Two of these carry the tool plate of a small air cylinder and keep it from twisting; that makes 8,000 a year.

All positions run from the end at the plate, with the slide retracted. The plate has a 10 mm seat, 1.5 mm deep, and an M4 screw that enters the rod by 5.9 mm. PTFE-lined bushes with a 10.00 mm bore lie at 5.5 to 17.5 and 27 to 39 mm. The housing's rear face is at 50.5 mm. Over the stroke the housing's features move 10 mm further along the rod; at either stop a rubber cushion gives 0.6 mm more.

Each rod takes 14 N sideways, 33.5 mm beyond the plate end, 12 N at that end from twist, and knocks. It must be full size under both bushes over the 10 mm stroke, must never stick out at the rear, and must be held while its screw is tightened.

The length follows from both ends of the stroke. Extended, the rear bush reaches 49 mm; retracted with the cushion squeezed, the rear face comes to 49.9 mm. A 49.5 mm rod with 0.5 mm chamfers fills the bush and stays inside. Only while the cushion gives at the extended stop does the bush's last 0.6 mm lose its support.

303 stainless is turned, tapped M4 and ground to 9.97 mm. That leaves 0.03 mm of play in the bushes, and the ground surface spares their lining.

At full stroke the two loads act 55 and 21.5 mm from the middle of the front bush: 14 × 55 + 12 × 21.5 = 1,030 N mm, or 11 MPa in a solid 9.97 mm section. The large reserve is there for knocks. The tapped hole ends well before this section.

Spanner flats 9 mm apart run 4.2 mm from the plate end. The front bush never comes nearer than 4.9 mm, so they stay out of it.

The model, in CadQuery:

```python
"""Guide rod. The plate end is at z = 0."""

import math
import cadquery as cq

PITCH = {3: 0.5, 4: 0.7, 5: 0.8}
TAP_DRILL = {3: 2.5, 4: 3.3, 5: 4.2}
RUN_OUT = 1.6  # pitches of plain hole under a blind thread
DRILL_POINT = 140
RUNNING_PLAY = 0.03
GUIDE_D = 10
GUIDE_L = 49.5  # stays inside the rear face while the cushion gives
GUIDE_FLATS = 9
FLATS_L = 4.2
GUIDE_CHAMFER = 0.5
SCREW_D = 4
ROD_THREAD_L = 7.5
SIDES = (-1, 1)


def point_length(d):
    return d / 2 / math.tan(math.radians(DRILL_POINT / 2))


def core_depth(size, depth):
    return round(depth + RUN_OUT * PITCH[size], 1)


def tapped_hole(size, depth):
    drill = TAP_DRILL[size]
    core = core_depth(size, depth)
    return (
        cq.Workplane("XZ")
        .polyline([
            (0, 0),
            (size / 2, 0),
            (size / 2, depth),
            (drill / 2, depth),
            (drill / 2, core),
            (0, core + point_length(drill)),
        ])
        .close()
        .revolve(360, (0, 0), (0, 1))
    )


def spanner_flats(across, start, length):
    return (
        cq.Workplane("XY", origin=(0, 0, start))
        .pushPoints([(s * across, 0) for s in SIDES])
        .rect(across, across)
        .extrude(length)
    )


rod = (
    cq.Workplane("XY")
    .circle((GUIDE_D - RUNNING_PLAY) / 2)
    .extrude(GUIDE_L)
    .edges("%CIRCLE")
    .chamfer(GUIDE_CHAMFER)
    .cut(tapped_hole(SCREW_D, ROD_THREAD_L))
    .cut(spanner_flats(GUIDE_FLATS, 0, FLATS_L))
)

result = rod
```
